- Carries the sheet covers behind and above a waterjet's bridge beam, at the joint between two panels.
- Datum: the beam's lower rear edge. The beam is 250 mm deep and 450 mm high, with corners of 25 mm radius.
- The covers' inner faces lie 106 mm behind the beam and 553 mm above the datum, with a 44 mm bevel between.
- Cable chains run behind the beam, from 5 to 85 mm off it. Their trays reach 96 mm.
- An arm on each carriage passes over the beam to its chain along the whole travel. Its top is at 501 mm.
- A guide strip 4 mm thick and 30 mm high needs holding at the covers' front, 287 mm ahead of the datum. Its lower edge is at 522 mm.
- The carriages' bellows and their steel frames slide 3 mm ahead of the strip, and reach up to 530 mm.
- Each panel edge has M5 screws in the bevel and 35 mm above the datum; the two panels' screws are 34 mm apart.
- Load: about 16 kg, half of it on top.
- 200 a year.

The arms sweep over the beam's top, so a hoop can't be fixed there. It is therefore a C: welded under the beam, up behind the chains, and forward over the arms to a free end that holds the guide strip.

It is one strip of mild steel, 60 x 8 mm, laser-cut and folded to the covers' inner shape. The 60 mm width takes both panels' screws side by side, and 8 mm gives M5 a full thread. The lower leg overlaps the beam by 80 mm for its weld, 55 mm of it on the beam's flat.

A C is springy. About 21 N m in the upright gives 21,000 / 533 = 39 MPa at its screw holes, so strength isn't the issue, but the free end sinks roughly 11 mm. The hoop leans back, which starts the guide strip's lower edge 5 mm higher, 26 mm above the arm, so the arm still clears it by about 15 mm.

The upright also bends forward, by 21,000 x 553² / (2 x 210,000 x 2,560) = 6 mm at its top. The lower leg's 127 mm up to the beam's flat, under about 9 N m on average, tilts it by 9,000 x 127 x 553 / (210,000 x 2,560) = 1 mm more. The bellows' frames pass only 3 mm ahead of the strip, so they would hit that of a square hoop by about 4 mm. The lower bend is therefore opened from 90 to 90.7 degrees: the top starts 7 mm further back, and the covers' weight brings it upright. The program shows the hoop free of that weight. The welding jig holds the free end there, as a fold alone isn't that true.

The hoops at the beam's ends hold the same strip. With half the width and a third of the load they bend forward about 4 mm, so their designer is asked to set their tops back by that much.
 Thinner strip would sink much more, as stiffness falls with the cube of thickness.

The part in CadQuery (millimetres):

```python
"""Panel hoop. x runs from its middle, y forward, z up; the brief's datum lies at y = 120, z = 1365."""

import math
import cadquery as cq

BEAM_Y = (120, 370)
BEAM_Z = (1365, 1815)
PANEL_GAP = 4
PANEL_T = 2
PANEL_SCREW = 15
PANEL_Y = (12, 456)
PANEL_Z = (1345, 1920)
PANEL_BEVEL = 45
HOOP_W, HOOP_T = 60, 8
HOOP_LEAN = 0.7  # degrees that the lower bend is opened; the covers' weight brings the hoop upright
X_PLEAT_Y = (414, 452)
X_GUIDE, X_GUIDE_GAP = (30, 4), 3  # behind the X bellows
BACK = (0, -1, 0)


def tan(degrees):
    return math.tan(math.radians(degrees))


def inner_face(points, t):
    """The other face of a bent sheet: one face runs through the points, the metal lies to their left."""
    ways = [(cq.Vector(*b) - cq.Vector(*a)).normalized() for a, b in zip(points, points[1:])]
    far = []
    for point, before, after in zip(points, [ways[0], *ways], [*ways, ways[-1]]):
        left = cq.Vector(-before.y - after.y, before.x + after.x) * (t / (1 + before.dot(after)))
        far.append((point[0] + left.x, point[1] + left.y))
    return far


def round_bends(body, corners, radius):
    """Rounds the edges along x that pass through the corners (y, z)."""
    middles = [cq.Vector(0, *c) for c in corners]
    return body.edges("|X").filter(lambda e: any((e.Center() - m).Length < 1e-4 for m in middles)).fillet(radius)


BEVEL_NORMAL = cq.Vector(0, -1, 1).normalized()
HOOP_END = X_PLEAT_Y[0] - X_GUIDE_GAP - X_GUIDE[1]
PANEL_HOLES = [
    (cq.Vector(0, PANEL_Y[0] + PANEL_BEVEL / 2, PANEL_Z[1] - PANEL_BEVEL / 2), BEVEL_NORMAL),
    (cq.Vector(0, PANEL_Y[0], PANEL_Z[0] + 55), cq.Vector(*BACK)),
]

y, z, cut = PANEL_Y[0] + PANEL_T, PANEL_Z[1] - PANEL_T, PANEL_BEVEL - PANEL_T * (1 - tan(22.5))
foot, low = BEAM_Y[0] + 80, BEAM_Z[0] - HOOP_T
near = [(HOOP_END, z), (y + cut, z), (y, z - cut), (y, low), (foot, low - (foot - y) * tan(HOOP_LEAN))]
far = inner_face(near, HOOP_T)

hoop = cq.Workplane("YZ").polyline(near + far[::-1]).close().extrude(HOOP_W / 2, both=True)
hoop = round_bends(hoop, near[1:-1], 10 + HOOP_T)
hoop = round_bends(hoop, far[1:-1], 10)

for point, normal in PANEL_HOLES:
    holes = (
        cq.Workplane(cq.Plane(origin=point, xDir=(1, 0, 0), normal=normal * -1))
        .pushPoints([(s * (PANEL_SCREW + PANEL_GAP / 2), 0) for s in (-1, 1)])
        .circle(5 / 2)
        .extrude(PANEL_T + HOOP_T)
    )
    hoop = hoop.cut(holes)

result = hoop.rotate((0, y, low), (1, y, low), HOOP_LEAN)  # the lower leg lies level under the beam, the rest leans back
```
